Two of these plates, 20 mm apart inside, hold a 10 mL syringe that raises a toy robot arm. Sizes run from the syringe's axis and the middle of its flange. The barrel is 15.9 mm across, and the flange 2.5 mm thick; its tips pass out through the plates, where they are 15 mm wide. A 2.5 mm cross-board under the barrel's end, centred 83.25 mm below the flange, has a 12 mm tab for each plate and receives the full thrust of 20 N. The housing swings on a fixed 6 mm pin, 22 mm to one side and 77 mm below. Foam covers lie 9 mm from the axis on both sides. Their 12 mm slots are centred 22 and 52 mm below the flange on the pin's side, and 27 and 69.5 mm below on the other. A year's need is 60,000; children assemble them without glue.

The thrust goes from the cross-board into the plates and out at the pin, all in the plates' own plane, where a thin board is strong. So each is 2.5 mm plywood, cut by laser.

The body is a strip 18 mm wide, as the covers ask, and 97 mm long. At the flange it widens to 29 mm, which leaves board beside a slot of 14.8 mm. The flange's tip wedges in that slot and centres the barrel. A second slot grips the cross-board's tab, with 4.5 mm of board below it to take the thrust.

An ear 14 mm wide reaches out to the pin. Each plate takes 10 N at 13 mm from the strip's edge, so 130 N mm on a 14 × 2.5 mm section gives 1.6 MPa. The pin's hole is 6.4 mm, so the housing swings freely. Two tabs on each long edge carry the covers.

CAD program (build123d, mm):

```python
"""Shoulder housing side."""

from build123d import *

BOARD = 2.5  # printed model plywood, for the plates that carry load
SKIN = 2
GRIP = 0.2  # a slot in plywood is so much shorter than its tab, and so grips however thick the sheet runs
PIN_PLAY = 0.4
TAB = 12
TAB_PROUD = 1  # a plain tab stands so far out of its slot
TAB_CORNER = 0.8
RIGHT = 0
LEFT = 180
BARREL_LENGTH = 82
FLANGE_THICK = 2.5
FLANGE_SLOT = 15  # the flange is so wide where it enters a side plate: its flanks wedge there and centre the barrel
PIN_D = 6
RUNNING_HOLE = PIN_D + PIN_PLAY
SHOULDER_EAR = (22, -77)
EAR_R = 8
EAR_WIDTH = 14
HOUSING_HALF, HOUSING_END, HOUSING_HEAD_HALF, HOUSING_HEAD = 9, -89, 14.5, 8
HOUSING_FLOOR_Z = -BARREL_LENGTH - BOARD / 2
LONG_COVER_TABS, SHORT_COVER_TABS = (-27, -69.5), (-22, -52)


def outline(*corners, mode=Mode.ADD):
    """A polygon; a corner (x, y, radius) is rounded."""
    points = [corner[:2] for corner in corners]
    if sum(a[0] * b[1] - b[0] * a[1] for a, b in zip(points, points[1:] + points[:1])) < 0:
        points.reverse()
    with BuildSketch() as shape:
        Polygon(*points, align=None)
        for x, y, *radius in corners:
            if radius:
                fillet(shape.vertices().sort_by_distance((x, y, 0))[0], radius[0])
    add(shape.sketch, mode=mode)


def both_sides(*corners):
    """The corners on the +y side, and back along their mirror images."""
    return [*corners, *((x, -y, *radius) for x, y, *radius in reversed(corners))]


def panel(x0, x1, y0, y1, radius=0, mode=Mode.ADD):
    outline(*((x, y, radius) if radius else (x, y) for x, y in ((x0, y0), (x1, y0), (x1, y1), (x0, y1))), mode=mode)


def disc(x, y, diameter, mode=Mode.ADD):
    with Locations((x, y)):
        Circle(diameter / 2, mode=mode)


def hole(x, y, diameter):
    disc(x, y, diameter, Mode.SUBTRACT)


def opening(x, y, length, width, turn=0):
    with Locations((x, y)):
        Rectangle(length, width, rotation=turn, mode=Mode.SUBTRACT)


def slot(x, y, length=TAB, turn=0, takes=BOARD):
    """A slot in plywood; it grips a tab by its two cut edges."""
    opening(x, y, length - GRIP, takes, turn)


def tab(x, y, toward, length=TAB, reach=BOARD):
    """A tab on the edge at x, y; its rounded corners lead it in."""
    with Locations(Location((x, y, 0), toward)):
        outline(*both_sides((-TAB_CORNER, length / 2), (reach, length / 2, TAB_CORNER)))


ear = SHOULDER_EAR

half = [(HOUSING_HALF, HOUSING_END, 1), (HOUSING_HALF, -HOUSING_HEAD + 1), (HOUSING_HEAD_HALF, -HOUSING_HEAD / 2, 2),
        (HOUSING_HEAD_HALF, HOUSING_HEAD / 2, 2), (HOUSING_HALF - 2, HOUSING_HEAD, 4)]
with BuildPart() as side:
    with BuildSketch():
        outline(*half, *((-x, *rest) for x, *rest in reversed(half)))
        panel(0, ear[0], ear[1] - EAR_WIDTH / 2, ear[1] + EAR_WIDTH / 2)
        disc(*ear, 2 * EAR_R)
        for z in LONG_COVER_TABS:
            tab(-HOUSING_HALF, z, LEFT, TAB, SKIN + TAB_PROUD)
        for z in SHORT_COVER_TABS:
            tab(HOUSING_HALF, z, RIGHT, TAB, SKIN + TAB_PROUD)
        slot(0, 0, FLANGE_SLOT, takes=FLANGE_THICK)
        slot(0, HOUSING_FLOOR_Z)
        hole(*ear, RUNNING_HOLE)
    extrude(amount=BOARD / 2, both=True)

result = side.part
```
